Under the tail of a cleaning robot, whose flat underside runs 10 mm above the floor, this plate carries a wet mop cloth at least 3 mm thick, spreads the water over it, and comes off by hand without tools; 20,000 a year. From the drip point on the underside, X forward, magnets of 6 × 2 mm lie flush in the robot at X 30, Y ±74, holes of 4.2 mm at X 6, Y ±40 can take the drag, and a spout, 4.8 mm across, slides in from the rear with the water tank and ends 2.4 mm below the underside. The plate may reach from X −26 to X 43 and, between the rails of the docking tray, to Y ±102, all within the underside's round edge, 152 mm in radius about X 126, Y 0, and it sees up to 4 N of load and as much drag.

Plate and cloth share 10 mm. The plate takes 6.8 mm and leaves 3.2 mm for the cloth. The cloth clings to hook tape glued under the plate, clear of the water holes, and peels off for washing. Cloth and tape together must be 4 mm thick, so that the floor presses the pile in by 0.8 mm; a cloth of 3 mm alone would hang 0.2 mm clear of the floor. The plate is an ABS moulding, a shallow dish with a floor and walls of 1.8 mm, 196 mm wide so that it passes between the tray's rails.

Two bought magnets, 6 × 2 mm, sit flush in bosses and meet the robot's magnets face to face, where they pull hardest. They are glued in, with opposite poles toward the robot's, because their 6.15 mm holes alone would let them be pulled out. Magnets hold badly against sideways force, so two pegs, 3.8 mm across, enter the 4.2 mm holes and take the drag.

Water from one spout would wet one spot. It falls into a trough, 64 mm long, with four 1.5 mm holes that share it out to the cloth.

The spout must slide in from behind with the plate in place. The rear wall therefore has a notch 8 mm wide, and the trough's rim stays 0.4 mm below the spout's end.

The part in CadQuery (millimetres):

```python
"""Mop plate. Z runs up from the floor; the drip point on the robot's underside lies at X -126, Y 0, Z 10."""

import math

import cadquery as cq

WALL = 2
DRAFT = 0.6
FLOOR_Z = 10
FLOOR_TOP = FLOOR_Z + WALL
MAGNETS = ((-96, -74), (-96, 74))
MOP_PEGS, DRIP_X, SPOUT_Z = ((-120, -40), (-120, 40)), -126, 7.6
MOP_R, MOP_FRONT, MOP_HALF = 138, -88, 98


def level(z):
    return cq.Workplane("XY", origin=(0, 0, z))


def plate(centre, long, wide, r, z0, z1):
    return level(z0).center(*centre).rect(long, wide).extrude(z1 - z0).edges("|Z").fillet(r)


def bosses(places, z0, z1, d):
    """Posts that are d across at their tip, z1."""
    return level(z1).pushPoints(places).circle(d / 2).extrude(z0 - z1, taper=-DRAFT)


def mop_plan(inset, z0, z1):
    """The mop's outline, with its size at z0; its sides lean in by 1 degree towards z1."""
    front = MOP_FRONT - inset
    block = (
        level(z0)
        .center((front - 200) / 2, 0)
        .rect(front + 200, 2 * (MOP_HALF - inset))
        .extrude(z1 - z0, taper=1)
    )
    return level(z0).circle(MOP_R - inset).extrude(z1 - z0, taper=1).intersect(block)


low = 3.2
part = mop_plan(0, low, FLOOR_Z).cut(mop_plan(1.8, FLOOR_Z, low + 1.8))
part = part.union(bosses(MAGNETS, low + 1, FLOOR_Z, 8.6))
part = part.union(bosses(MOP_PEGS, low + 1, FLOOR_TOP - 0.2, 3.8))

# trough that shares the water out
trough = plate((DRIP_X + 3, 0), 14, 64, 3, low + 1, low + 4).cut(
    plate((DRIP_X + 3, 0), 11.6, 61.6, 1.8, low + 1, low + 4)
)
part = part.union(trough)

# the water tank's spout passes here
spout_low, spout_high = SPOUT_Z - 0.6, FLOOR_Z + 1
spout_half = 4 + (spout_high - spout_low) * math.tan(math.radians(1))
spout = (
    cq.Workplane("YZ", origin=(-MOP_R - 1, 0, 0))
    .polyline([(-4, spout_low), (4, spout_low), (spout_half, spout_high), (-spout_half, spout_high)])
    .close()
    .extrude(5)
)
part = part.cut(spout)

part = (
    part.copyWorkplane(level(FLOOR_Z))
    .pushPoints(MAGNETS)
    .cboreHole(4.6, 6.15, 2, depth=FLOOR_Z - low - 1.8)
)
part = (
    part.copyWorkplane(level(low + 2))
    .pushPoints([(DRIP_X + 3, y) for y in (-27, -9, 9, 27)])
    .hole(1.5, depth=2)
)

result = part
```
